This cover closes the gear room of a servo and hangs it in a panel by rubber grommets in 4.5 mm holes at 49.5 x 10 mm, with the panel's face at z 28; 100,000 are needed a year. With z from the case's base and y from its centre, it meets a body of nominally 40.7 x 20 mm at z 25.8, whose deck (38.2 x 17.5 mm, its corners cut back to 2.1 mm round the screws) stands up into the cover to z 26.5 and locates it with 0.1 mm of play a side, and whose 2 mm screws (x ±7.7, y ±18) reach z 31.3, and holds the tops of 2 mm pins (y -0.65 to z 38.7, 80 N; y -10.25 to z 38.3, 30 N) and a 10 x 3 mm bearing at y 10.35 from z 37.5 (220 N). Wheels on these axes reach 8.55 mm radius and z 36.5; a 6 mm shaft leaves to a horn at z 41.8, and its 2 mm thick dog, 7.3 mm long at z 33.8 to 37, must stop 93° either side of +y against 126 N.

One moulding in PA6-GF30 carries seats, stops and mounting tabs, so nothing has to be aligned later. The side walls are 1.15 mm thick at the seam and about 1 mm near the top, because the largest wheel leaves little more room in a 20 mm case.

The bearing's seat is 0.04 mm tight and gripped all round; 220 N on 10 x 3 mm is only 7 MPa. A low tower gives it height without raising the whole roof. The pins enter bosses that hang from the roof.

The dog meets two lugs over about 5.5 mm², so 126 N gives 23 MPa. The lugs are 3.6 mm thick and blend into roof and side wall, which spreads the blow. The tabs are 2.8 mm thick, with a middle rib and keyholes open to the ends. The mould parts at their underside. The screws reach 5.5 mm into 8.5 mm deep pilots and form their own thread. The nose has two swept shoulders with a ramp between them.

The part in build123d (millimetres):

```python
"""Gear cover."""

from math import cos, radians, sin, tan
from typing import NamedTuple
from build123d import *

CASE_L, CASE_W, CORNER_R = 40.7, 20.0, 0.7
SEAM_Z = 25.8
LEDGE_Z = 35.9
TOP_Z = 39.9
DRAFT = 0.5
COVER_DRAFT = 1.5
TAB_EDGE_R = 0.15
TAB_Z, TAB_T, TAB_SPAN, TAB_R, EDGE_R = 28.0, 2.8, 55.2, 1.0, 0.25
MOUNT_L, MOUNT_W, MOUNT_D, MOUNT_SLOT = 49.5, 10.0, 4.5, 2.8  # standard servo bay, for rubber grommets
TAB_RIB_W, TAB_RIB_H, TAB_RIB_L = 1.8, 1.0, 4.4
NOSE_Y, NOSE_SWEEP, NOSE_SLOPE, NOSE_R, EDGE_CHAMFER = -21.6, 28, 50, 5.0, 0.5
VALLEY_W, VALLEY_SLOPE, VALLEY_FLANK, VALLEY_R = 6.0, 20, 35, 6.0
TOWER_D, TOWER_TOP_D, TOWER_Z = 17.4, 14.0, 41.5
DIMPLE_Y, DIMPLE_D, DIMPLE_FLOOR_D, DIMPLE_DEPTH, PIP_D = -7.1, 2.4, 1.6, 0.4, 0.9
SCREW_X = 7.7
SCREW_Y = 18.0


class Gear(NamedTuple):
    module: float
    teeth: int
    shift: float
    pressure_angle: float = 20
    backlash: float = 0.02

    @property
    def tip_d(self):
        return self.module * (self.teeth + 2 + 2 * self.shift)

    @property
    def root_d(self):
        return self.module * (self.teeth - 2.5 + 2 * self.shift)


def centres(pinion, wheel):
    return pinion.module * (pinion.teeth + wheel.teeth) / 2


SHIFT = 0.4
FINE_PINION, FINE_WHEEL = Gear(0.3, 11, SHIFT), Gear(0.3, 53, -SHIFT, backlash=0.06)  # first two meshes
PINION_3, OUTPUT_WHEEL = Gear(0.5, 11, SHIFT), Gear(0.5, 33, -SHIFT)  # last mesh
TRAVEL = 93  # from neutral to each stop, 10 beyond what the shortest pulse asks for
OUTPUT_Y = 10.35
CENTRE_Y = OUTPUT_Y - centres(PINION_3, OUTPUT_WHEEL)
MOTOR_Y = CENTRE_Y - centres(FINE_PINION, FINE_WHEEL)
TRAIN_TOP_Z, END_PLAY = 36.5, 0.2  # each gear rests on what is under it; wheels that pass each other are 0.4 apart
PIN_D = 2.0
CENTRE_PIN_Z, CENTRE_PIN_L, END_PIN_Z, END_PIN_L = 24.7, 14, 29.3, 9
BREAK, LEAD_IN = 0.1, 0.3
BEARING_D = 10
BEARING_W = 3
UPPER_Z = 37.5
RING_RELIEF, RELIEF_D = 0.2, 8.6  # the shoulders touch one ring only
DOG_T = 2.0
COVER_WALL = 1.15
ROOF = 1.3
COVER_POST_R = 2.0
ROOM_FILLET = 0.6
PILOT_D = 1.6
PILOT_DEPTH = 8.5
PIN_BOSS_D, SEAT_BOSS_D, SHAFT_HOLE_D = 4.2, 12.4, 6.4
PIN_GRIP, RING_GRIP, SEAT_LEAD_IN = 0.02, 0.04, 0.15
PIN_SEAT_D = PIN_D - PIN_GRIP
INSIDE_R = 0.35
STOP_LUG_T, STOP_LUG_R, STOP_LUG_Z, STOP_ROOT_R = 3.6, 5.1, 34.2, 0.5
SCREWS = [(x, y) for y in (-SCREW_Y, SCREW_Y) for x in (-SCREW_X, SCREW_X)]
ON_BASE = (Align.CENTER, Align.CENTER, Align.MIN)


def level(z):
    return Plane.XY.offset(z)


def polar(r, angle):
    return r * cos(angle), r * sin(angle)


def taper(d0, d1, z0, z1, at=((0, 0),), mode=Mode.ADD):
    """Upright cones or cylinders, d0 across at z0 and d1 at z1."""
    (low, d_low), (high, d_high) = sorted([(z0, d0), (z1, d1)])
    with Locations(*[(x, y, low) for x, y in at]):
        if d0 == d1:
            Cylinder(d0 / 2, high - low, align=ON_BASE, mode=mode)
        else:
            Cone(d_low / 2, d_high / 2, high - low, align=ON_BASE, mode=mode)


def boss(d, tip_z, root_z, at=((0, 0),), draft=DRAFT):
    """Bosses that are d across at the tip and widen toward the root."""
    taper(d, d + 2 * abs(root_z - tip_z) * tan(radians(draft)), tip_z, root_z, at)


def bore(d, mouth_z, end_z, at=((0, 0),), draft=0.0, lead_in=0.0):
    """Holes that are d across at the end and widen toward the mouth."""
    mouth_d = d + 2 * abs(end_z - mouth_z) * tan(radians(draft))
    taper(mouth_d, d, mouth_z, end_z, at, Mode.SUBTRACT)
    if lead_in:
        inward = 1 if end_z > mouth_z else -1
        taper(mouth_d + 2 * lead_in, mouth_d - 2 * lead_in, mouth_z, mouth_z + 2 * inward * lead_in, at, Mode.SUBTRACT)


def drafted(plan, height, angle, mode=Mode.ADD, end_r=0.0):
    """Extrudes a level sketch up or down; a positive angle leans its sides inward, and end_r rounds the far end."""
    way = Vector(0, 0, 1 if height > 0 else -1)
    for face in plan.faces():
        prism = Solid.extrude(face, way * abs(height))
        sides = [f for f in prism.faces() if abs(f.normal_at().Z) < 0.5]
        prism = prism.draft(sides, Plane(face.center(), z_dir=way), angle)
        if end_r:
            prism = prism.fillet(end_r, prism.faces().sort_by(Axis((0, 0, 0), way))[-1].edges())
        add(prism, mode=mode)


def footprint(z, inset=0.0):
    with BuildSketch(level(z)) as plan:
        RectangleRounded(CASE_W - 2 * inset, CASE_L - 2 * inset, CORNER_R - inset)
    return plan.sketch


def corner_posts(r):
    """Four corner blocks, each rounded about its case screw."""
    reach = 10
    with BuildSketch() as posts:
        with GridLocations(2 * (SCREW_X - r) + reach, 2 * (SCREW_Y - r) + reach, 2, 2):
            RectangleRounded(reach, reach, r)
    return posts.sketch


def room(z, wall, post_r):
    """The inside of the case in plan: within the walls, less the corner posts."""
    with BuildSketch(level(z)) as plan:
        Rectangle(CASE_W - 2 * wall, CASE_L - 2 * wall)
        add(corner_posts(post_r), mode=Mode.SUBTRACT)
        on_wall = lambda v: abs(v.X) > CASE_W / 2 - wall - 0.01 or abs(v.Y) > CASE_L / 2 - wall - 0.01
        fillet([v for v in plan.vertices() if on_wall(v)], ROOM_FILLET)
    return plan.sketch


def shoulder_cut(inset=0.0):
    """What lies above the right half of the cover: flat top, rounded brow, swept-back slope."""
    ahead = Vector(*polar(1, radians(NOSE_SWEEP - 90)))
    foot = Vector(0, NOSE_Y) - ahead * inset / sin(radians(NOSE_SLOPE))
    run = lambda z: (LEDGE_Z - z) / tan(radians(NOSE_SLOPE))
    top, low, sky = TOP_Z - inset, LEDGE_Z - ROOF - 3, TOP_Z + 5
    with BuildPart() as cut:
        with BuildSketch(Plane(foot, x_dir=ahead, z_dir=ahead.cross(Vector(0, 0, 1)))) as profile:
            Polygon((run(low), low), (20, low), (20, sky), (-60, sky), (-60, top), (run(top), top), align=None)
            fillet(profile.vertices().sort_by_distance((run(top), top))[0], NOSE_R - inset)
        extrude(amount=40, both=True)
    return cut.part


def valley_cut(inset=0.0):
    """The ramp with leaning flanks that is sunk between the two shoulders of the nose."""
    slope, depth = radians(VALLEY_SLOPE), 3
    brow_y = -CASE_L / 2 + 1.5 * EDGE_R + (TOP_Z - LEDGE_Z) / tan(slope)
    top = TOP_Z - inset
    start = (0, brow_y + 2, top)
    half = CASE_W if inset else VALLEY_W / 2
    lean = depth * tan(radians(VALLEY_FLANK))
    with BuildPart() as cut:
        with BuildLine() as floor:
            FilletPolyline(start, (0, brow_y, top), (0, -CASE_L / 2 - 1, top - (brow_y + CASE_L / 2 + 1) * tan(slope)), radius=VALLEY_R)
        with BuildSketch(Plane(start, x_dir=(1, 0, 0), z_dir=(0, -1, 0))):
            Polygon((-half, 0), (half, 0), (half + lean, depth), (-half - lean, depth), align=None)
        sweep(path=floor.wire())
    return cut.part


def cover_hump():
    """The cover above its ledge, with the chamfer along both sides."""
    with BuildPart() as hump:
        with BuildSketch(level(TAB_Z)) as plan:
            Rectangle(CASE_W, CASE_L)
        drafted(plan.sketch, TOP_Z + 1 - TAB_Z, COVER_DRAFT)
        split(bisect_by=Plane.YZ)
        add(shoulder_cut(), mode=Mode.SUBTRACT)
        side = hump.faces().sort_by(Axis.X)[-1]
        chamfer([e for e in side.edges() if e.center().Z > LEDGE_Z and e.center().Y < CASE_L / 2 - 1], EDGE_CHAMFER)
        mirror(about=Plane.YZ)
        fillet(hump.edges().filter_by(Axis.X).group_by(Axis.Z)[-1], EDGE_R)
        add(valley_cut(), mode=Mode.SUBTRACT)
        drafted(footprint(TAB_Z), TOP_Z + 1 - TAB_Z, COVER_DRAFT, Mode.INTERSECT)
    return hump.part


def stop_lug():
    """The right stop lug: a block that hangs from the roof, and blends into the side wall before and behind."""
    wall_x = CASE_W / 2 - COVER_WALL
    with BuildPart() as lug:
        with BuildSketch(level(STOP_LUG_Z)) as plan:
            with Locations(Location((0, OUTPUT_Y), 90 - TRAVEL)), Locations((STOP_LUG_R, -DOG_T / 2)):
                Rectangle(wall_x - STOP_LUG_R + COVER_WALL / 3, STOP_LUG_T, align=(Align.MIN, Align.MAX))
            with Locations((wall_x, OUTPUT_Y)):
                Rectangle(COVER_WALL / 2, 4 * STOP_LUG_T, align=(Align.MIN, Align.CENTER))
            fillet(plan.vertices().filter_by_position(Axis.X, wall_x - 0.01, wall_x + 0.01).sort_by(Axis.Y)[1:3], STOP_ROOT_R + BREAK)
        drafted(plan.sketch, TOP_Z - ROOF / 2 - STOP_LUG_Z, -DRAFT)
    return lug.part


def cover_room():
    """The gear room, which follows the nose at the roof's thickness and leaves the two stop lugs standing."""
    with BuildPart() as space:
        drafted(room(SEAM_Z, COVER_WALL, COVER_POST_R), TOP_Z - SEAM_Z, DRAFT)
        split(bisect_by=Plane.YZ)
        add(shoulder_cut(ROOF), mode=Mode.SUBTRACT)
        add(stop_lug(), mode=Mode.SUBTRACT)
        mirror(about=Plane.YZ)
        add(valley_cut(ROOF), mode=Mode.SUBTRACT)
        ceiling = [face for face in space.faces() if face.normal_at().Z > 0.3 and abs(face.center().Z - STOP_LUG_Z) > 0.01]
        fillet([edge for edge in space.edges() if sum(edge in face.edges() for face in ceiling) == 1], INSIDE_R)
    return space.part


output, pins = [(0, OUTPUT_Y)], [(0, CENTRE_Y), (0, MOTOR_Y)]
roof_z, tab_top = TOP_Z - ROOF, TAB_Z + TAB_T
with BuildPart() as cover:
    extrude(footprint(SEAM_Z), amount=TAB_Z - SEAM_Z)
    drafted(footprint(TAB_Z), LEDGE_Z - TAB_Z, COVER_DRAFT)
    fillet(cover.edges().group_by(Axis.Z)[-1], EDGE_R)
    add(cover_hump())
    taper(TOWER_D, TOWER_TOP_D, TOP_Z, TOWER_Z, output)

    # Mounting tabs with open keyholes and a middle rib
    with BuildSketch(level(TAB_Z)) as tabs:
        RectangleRounded(CASE_W, TAB_SPAN, TAB_R)
        with GridLocations(MOUNT_W, MOUNT_L, 2, 2):
            Circle(MOUNT_D / 2, mode=Mode.SUBTRACT)
        with GridLocations(MOUNT_W, MOUNT_L + MOUNT_D, 2, 2):
            Rectangle(MOUNT_SLOT, MOUNT_D, mode=Mode.SUBTRACT)
        fillet([v for v in tabs.vertices() if abs(v.Y) > MOUNT_L / 2 and abs(v.X) < CASE_W / 2 - 2 * TAB_R], EDGE_R)
    drafted(tabs.sketch, TAB_T, COVER_DRAFT, end_r=TAB_EDGE_R)
    with BuildPart() as rib:
        with BuildSketch(level(tab_top)):
            SlotOverall(CASE_L + 2 * TAB_RIB_L, TAB_RIB_W, rotation=90)
        extrude(amount=TAB_RIB_H)
        fillet(rib.edges().group_by(Axis.Z)[-1], TAB_RIB_H / 2)

    # Dimple with its pip
    taper(DIMPLE_D, DIMPLE_FLOOR_D, TOP_Z, TOP_Z - DIMPLE_DEPTH, [(0, DIMPLE_Y)], Mode.SUBTRACT)
    boss(PIP_D, TOP_Z - DIMPLE_DEPTH / 2, TOP_Z - DIMPLE_DEPTH, [(0, DIMPLE_Y)], draft=10)

    # Gear room with the stop lugs, and its bosses
    add(cover_room(), mode=Mode.SUBTRACT)
    boss(SEAT_BOSS_D, UPPER_Z, roof_z + 0.5, output, COVER_DRAFT)
    boss(PIN_BOSS_D, TRAIN_TOP_Z + END_PLAY, roof_z + 0.02, pins, COVER_DRAFT)

    # Seats of the upper bearing and the gear pins, and pilots for the case screws
    bore(BEARING_D - RING_GRIP, UPPER_Z, UPPER_Z + BEARING_W, output, lead_in=SEAT_LEAD_IN)
    bore(RELIEF_D, UPPER_Z, UPPER_Z + BEARING_W + RING_RELIEF, output)
    bore(SHAFT_HOLE_D, UPPER_Z, TOWER_Z, output)
    for pin, pin_top in zip(pins, (CENTRE_PIN_Z + CENTRE_PIN_L, END_PIN_Z + END_PIN_L)):
        bore(PIN_SEAT_D, TRAIN_TOP_Z + END_PLAY, pin_top + END_PLAY, [pin], lead_in=SEAT_LEAD_IN)
    bore(PILOT_D - 2 * PILOT_DEPTH * tan(radians(DRAFT)), SEAM_Z, SEAM_Z + PILOT_DEPTH, SCREWS, DRAFT, LEAD_IN)

result = cover.part
```
